Please design the plate at the end of a robot's wrist that tools bolt to. Datum is the tool face.

On the tool side it must follow ISO 9409-1-100-6-M8: six M8 threads on a 100 mm circle, the first at 30°, a 63 H7 centring recess, and an 8 mm dowel on the same circle at 180°. On the wrist side the turning output of the reducer ends 13 mm behind the tool face. It is 88 mm across and has twelve M6 threads on a 77 mm circle, the first at 15°. The reducer's fixed case, 124 mm across, ends 17 mm behind the tool face.

The joint sees a peak twist of 375 N m and a peak bending moment of 600 N m. Tools are changed often, and nothing but the dowel may stand proud of the face. 400 a year.

Tools will be swapped many times, so threads and centring recess are in C45 steel. The part is round and is turned, then drilled, with the dowel hole reamed.

It is 125 mm across and 15 mm thick, which leaves 2 mm to the fixed case. The back has a recess 88 mm wide and 2 mm deep that drops over the reducer's output and centres the flange.

The twelve M6 screws lie in counterbores 6.5 mm deep, so their heads stay below the face. On the 77 mm circle the counterbores clear the 63 mm recess by 1.5 mm, and the tool's spigot never meets a screw. They are of class 12.9, as 8.8 would yield at this load. With about 16 kN in each, the screws hold 12 × 16,000 × 0.0385 × 0.12 = about 890 N m by friction, over twice the peak twist.

The centring recess is 6 mm deep. The M8 threads run through, so a tool's screws may reach at most 15 mm into them. The fixed case is 2 mm behind: a screw that meets it jams the joint, and can feel tight while the tool is still loose. A 20 mm hole is left in the middle.

The model, in FreeCAD:

```python
"""Tool flange."""

import math
import FreeCAD as App
import Part
from FreeCAD import Vector

CLEARANCE = {6: 6.6}
COUNTERBORE = {6: 11}
DOWEL = (8, 16)


def polar(r, angle):
    return r * math.cos(math.radians(angle)), r * math.sin(math.radians(angle))


def ring(r, count, first=0):
    return [polar(r, first + 360 * k / count) for k in range(count)]


def plain(points, d, depth):
    return [Part.makeCylinder(d / 2, depth + 0.5, Vector(x, y, -0.5)) for x, y in points]


J6_CARRIER_R = 44
FLANGE_D, FLANGE_T, FLANGE_SEAT, FLANGE_PILOT = 125, 15, 2, (63, 6)  # ISO 9409-1-100-6-M8
FLANGE_SCREWS = ring(38.5, 12, 15)  # sunk, outside the centring recess
TOOL_SCREWS = ring(50, 6, 30)


def eased(outside, bore, by=0.5):
    """Breaks the edges at both ends of a turned piece, on its outside and in its bore."""
    def ends(points, side):
        (r0, z0), (r1, z1) = points[0], points[-1]
        return [(r0 - side * by, z0), (r0, z0 + by), *points[1:-1], (r1, z1 - by), (r1 - side * by, z1)]
    return ends(outside, 1), ends(bore, -1)


def lathe(outside, bore):
    points = [Vector(r, 0, z) for r, z in [*outside, *bore[::-1]]]
    face = Part.Face(Part.makePolygon(points + points[:1]))
    return face.revolve(Vector(0, 0, 0), Vector(0, 0, 1), 360)


def steps(*stages, start=0):
    """(r, z) of a row of (diameter, z at its end)."""
    levels = [start, *[z for d, z in stages]]
    return [(d / 2, z) for (d, end), begin in zip(stages, levels) for z in (begin, end)]


TOOL_FLANGE = eased(steps((FLANGE_D, FLANGE_T)), steps((FLANGE_PILOT[0], FLANGE_PILOT[1]), (20, FLANGE_T - FLANGE_SEAT), (2 * J6_CARRIER_R, FLANGE_T)))
DOWEL_AT = polar(50, 180)

holes = plain(FLANGE_SCREWS, CLEARANCE[6], FLANGE_T)
holes += plain(FLANGE_SCREWS, COUNTERBORE[6], 6.5)
holes += plain(TOOL_SCREWS, 8, FLANGE_T + 2.5)

# the dowel's blind hole, with the drill's tip
x, y = DOWEL_AT
r = DOWEL[0] / 2
profile = Part.makePolygon([
    Vector(x, y, -0.5),
    Vector(x + r, y, -0.5),
    Vector(x + r, y, 9),
    Vector(x, y, 9 + 0.3 * DOWEL[0]),
    Vector(x, y, -0.5),
])
holes.append(Part.Face(profile).revolve(Vector(x, y, 0), Vector(0, 0, 1), 360))

piece = lathe(*TOOL_FLANGE)
for hole in holes:
    piece = piece.cut(hole)

result = piece.removeSplitter()
Part.show(result)
```
